Design the lower of the two plates that form a survey drone's body. Datum: body centre, x to the nose, mm.

- Six arm blocks stand on it at 30°, 90° and so on: M3 at radii 165 and 183, and 3 mm dowels at radius 174, all 13.5 either side of the arm's line. Stay inside radius 192 there; the arms fold down past it.
- Six upright panels, 2 thick, at 0°, 60° and so on: mid-plane at 153, 20 mm tabs at ±35 along.
- M3 spacers at radius 84, same angles; circuit board M3 at (±30, ±52).
- Battery box below: 2 mm walls, 20 mm tabs at (−80, 0 and 80; ±90) and (−129; ±48); M3 posts at (−124, ±85), (109, ±85).
- 10 mm grommet holes at (−118.5, ±9), (−20, −80), (20, 80).

Air must rise from the box through the middle. A hard landing pulls a block outward with 630 N and the box down with 250 N. Outdoor use; 200 a year.

The larger load lies in the plate's plane, and the box's posts hang close to the arm blocks, so a flat sheet is enough. I take 7075-T6, 1.5 mm thick, laser cut and anodised; at 200 a year a laser needs no tool for this many openings.

The outline is a hexagon 313 mm across flats, with a 35 mm wide ear under each arm block, ending at radius 188 to clear the folding arm. Across two screw holes an ear keeps 28.2 × 1.5 = 42 mm², so 630 N gives 15 MPa.

One dowel hole per block is round, 3.2 mm. The other is a 4 mm slot along the line between the dowels, so it takes up spacing error but still fixes the angle.

Panel slots are 20.4 × 2.3 mm, close on the tabs so that the panels can carry shear. Box slots are longer, 24.4 mm, to clear rounded tab roots. A 90 × 70 mm opening with 12 mm corners lets the air through.

The part in CadQuery (millimetres):

```python
"""Lower deck."""

from math import cos, radians
import cadquery as cq

ARM_ANGLES = [30 + 60 * k for k in range(6)]
FACE_ANGLES = [60 * k for k in range(6)]
M3_CLEAR = 3.4
PLATE, DECK = 2, 1.5
TAB, TAB_ROOT = 20, 1.1
SLOT_LENGTH, SLOT_WIDTH = TAB + 4 * TAB_ROOT, PLATE + 0.3
DECK_APOTHEM, EAR_END, EAR_WIDTH = 156.5, 188, 35
PANEL_APOTHEM = 152
PANEL_TABS = (-35, 35)
PANEL_SLOT = TAB + 0.4
R_SPACER = 84
R_FOLD = 205
BLOCK_SCREWS = [(x, y) for x in (-40, -22) for y in (-13.5, 13.5)]
BLOCK_DOWELS = [(-31, -13.5), (-31, 13.5)]
DOWEL_HOLE, DOWEL_SLOT = 3.2, 4
BOARD_HOLES = [(x, y) for x in (-30, 30) for y in (-52, 52)]
GROMMET_HOLE = 10
MAIN_LEAD_HOLES, COAX_WAY, GIMBAL_WAY = [(-118.5, -9), (-118.5, 9)], (-20, -80), (20, 80)
BOX_X = 130
BOX_Y = 91
SIDE_TABS = (-80, 0, 80)
REAR_TABS = (-48, 48)
POST_Y = 85
CORNER_POST_X = -124
TIE_POST_X = 109

POSTS = [(x, y) for x in (CORNER_POST_X, TIE_POST_X) for y in (-POST_Y, POST_Y)]


def turned(body, angle):
    return body.rotate((0, 0, 0), (0, 0, 1), angle)


def deck_blank():
    hexagon = cq.Workplane("XY").polygon(6, 2 * DECK_APOTHEM / cos(radians(30))).extrude(DECK)
    blank = turned(hexagon, ARM_ANGLES[0])
    # each bar makes two opposite ears
    bar = cq.Workplane("XY").rect(2 * EAR_END, EAR_WIDTH).extrude(DECK)
    for a in ARM_ANGLES[:3]:
        blank = blank.union(turned(bar, a))
    return blank.edges("|Z").fillet(3)


def panel_slots():
    return (
        cq.Workplane("XY")
        .pushPoints([(PANEL_APOTHEM + PLATE / 2, y) for y in PANEL_TABS])
        .rect(SLOT_WIDTH, PANEL_SLOT)
        .extrude(DECK)
    )


def block_holes():
    """Screw holes, dowel hole and dowel slot for the fold block of one arm."""
    return (
        cq.Workplane("XY")
        .pushPoints([(R_FOLD + x, y) for x, y in BLOCK_SCREWS])
        .circle(M3_CLEAR / 2)
        .pushPoints([(R_FOLD + x, y) for x, y in BLOCK_DOWELS[:1]])
        .circle(DOWEL_HOLE / 2)
        .pushPoints([(R_FOLD + x, y) for x, y in BLOCK_DOWELS[1:]])
        .slot2D(DOWEL_SLOT, DOWEL_HOLE, 90)
        .extrude(DECK)
    )


def box_seats():
    """Slots for the tabs of the box walls, and holes for its posts."""
    return (
        cq.Workplane("XY")
        .pushPoints([(x, side * (BOX_Y - PLATE / 2)) for x in SIDE_TABS for side in (-1, 1)])
        .slot2D(SLOT_LENGTH, SLOT_WIDTH)
        .pushPoints([(PLATE / 2 - BOX_X, y) for y in REAR_TABS])
        .slot2D(SLOT_LENGTH, SLOT_WIDTH, 90)
        .pushPoints(POSTS)
        .circle(M3_CLEAR / 2)
        .extrude(DECK)
    )


deck = deck_blank()
for a in FACE_ANGLES:
    deck = deck.cut(turned(panel_slots(), a))
for a in ARM_ANGLES:
    deck = deck.cut(turned(block_holes(), a))
deck = deck.cut(box_seats())

# airway from the battery box
airway = cq.Workplane("XY").rect(90, 70).extrude(DECK).edges("|Z").fillet(12)
deck = deck.cut(airway)

round_holes = (
    cq.Workplane("XY")
    .polarArray(R_SPACER, 0, 360, 6)
    .circle(M3_CLEAR / 2)
    .pushPoints(BOARD_HOLES)
    .circle(M3_CLEAR / 2)
    .pushPoints([*MAIN_LEAD_HOLES, COAX_WAY, GIMBAL_WAY])
    .circle(GROMMET_HOLE / 2)
    .extrude(DECK)
)

result = deck.cut(round_holes)
```
